A delivery rover needs a panel on each side to dress the flat wall between its wheels and to carry a charge gauge, 100 panels a year. Heights are from the floor and lengths from the wall's middle. Two M4 threads sit in the wall at ±140 mm, height 176 mm, and the gauge's lead enters at 20 mm, height 176 mm, through a 6.2 mm neck. The gauge is 60 × 19 mm, 2.6 mm thick over its lamps, and centred at height 171 mm. A cover above begins at 186 mm, and a switch and a socket below reach up to 98 mm. At full lock a tyre comes within 11 mm of the wall's face, so nothing may stand out further. The panel carries no load but sees rain, grit and stones.

The tyre leaves 11 mm, so I make the panel 8 mm thick and sink everything into it. It is cut from flat ABS plate and painted. All the work is on one face, so it needs one set-up and no form.

The outline is a trapezium from 116 to 185.5 mm high, 336 mm long below and 408 mm above. That leaves 0.5 mm under the cover and 18 mm over the socket.

A 320 × 21 mm slot, 4 mm deep, runs along the top. It takes the 19 mm gauge with 1 mm to spare above and below, and both screws, whose 2.2 mm heads end below the surface. The 4 mm left under it has 5.5 mm screw holes, which allow for error between wall and panel, and a 6.6 mm hole for the gauge's neck. A second slot, 300 × 22 mm, lies below.

The model, in FreeCAD:

```python
"""Side panel."""

import math
import FreeCAD as App
import Part
from FreeCAD import Vector

CLEAR = {3: 3.4, 4: 4.5, 5: 5.5, 6: 6.6, 8: 9}
SIDE_PANEL_T = 8
SIDE_SCREWS = [(-140, 176), (140, 176)]
GAUGE_AT, GAUGE_NECK, GAUGE_HOLE = (0, SIDE_SCREWS[0][1] - 5), (20, 5), 6.6


def outline(points):
    """A face through corners (x, y, radius), rounded."""
    ends = []
    for k, (x, y, r) in enumerate(points):
        here = Vector(x, y, 0)
        back, on = ((Vector(*points[(k + i) % len(points)][:2], 0) - here).normalize() for i in (-1, 1))
        half = back.getAngle(on) / 2
        middle = (back + on).normalize() * (r / math.sin(half) - r)
        ends.append((here + back * (r / math.tan(half)), here + middle, here + on * (r / math.tan(half))))
    edges = []
    for (start, middle, end), (following, _, _) in zip(ends, ends[1:] + ends[:1]):
        edges.append(Part.Arc(start, middle, end).toShape())
        edges.append(Part.LineSegment(end, following).toShape())
    return Part.Face(Part.Wire(edges))


def slot(at, length, width, z):
    """A level face with round ends, length overall."""
    x, y = at
    r = width / 2
    h = length / 2 - r
    return Part.Face(Part.Wire([
        Part.LineSegment(Vector(x - h, y - r, z), Vector(x + h, y - r, z)).toShape(),
        Part.Arc(Vector(x + h, y - r, z), Vector(x + h + r, y, z), Vector(x + h, y + r, z)).toShape(),
        Part.LineSegment(Vector(x + h, y + r, z), Vector(x - h, y + r, z)).toShape(),
        Part.Arc(Vector(x - h, y + r, z), Vector(x - h - r, y, z), Vector(x - h, y - r, z)).toShape(),
    ]))


def holes(z, spots, d, depth):
    """Cylinders going down from z."""
    return [Part.makeCylinder(d / 2, depth, Vector(x, y, z - depth)) for x, y in spots]


def shifted(spots, by):
    return [(x + by[0], y + by[1]) for x, y in spots]


panel = outline([(-168, 116, 14), (168, 116, 14), (204, 185.5, 3), (-204, 185.5, 3)])
panel = panel.extrude(Vector(0, 0, SIDE_PANEL_T))
for pocket in (slot(GAUGE_AT, 320, 21, 4), slot((0, 138), 300, 22, 4)):
    panel = panel.cut(pocket.extrude(Vector(0, 0, SIDE_PANEL_T)))
for hole in holes(4, SIDE_SCREWS, CLEAR[5], 4):
    panel = panel.cut(hole)
for hole in holes(4, shifted([GAUGE_NECK], GAUGE_AT), GAUGE_HOLE, 4):
    panel = panel.cut(hole)

result = panel
Part.show(result)
```
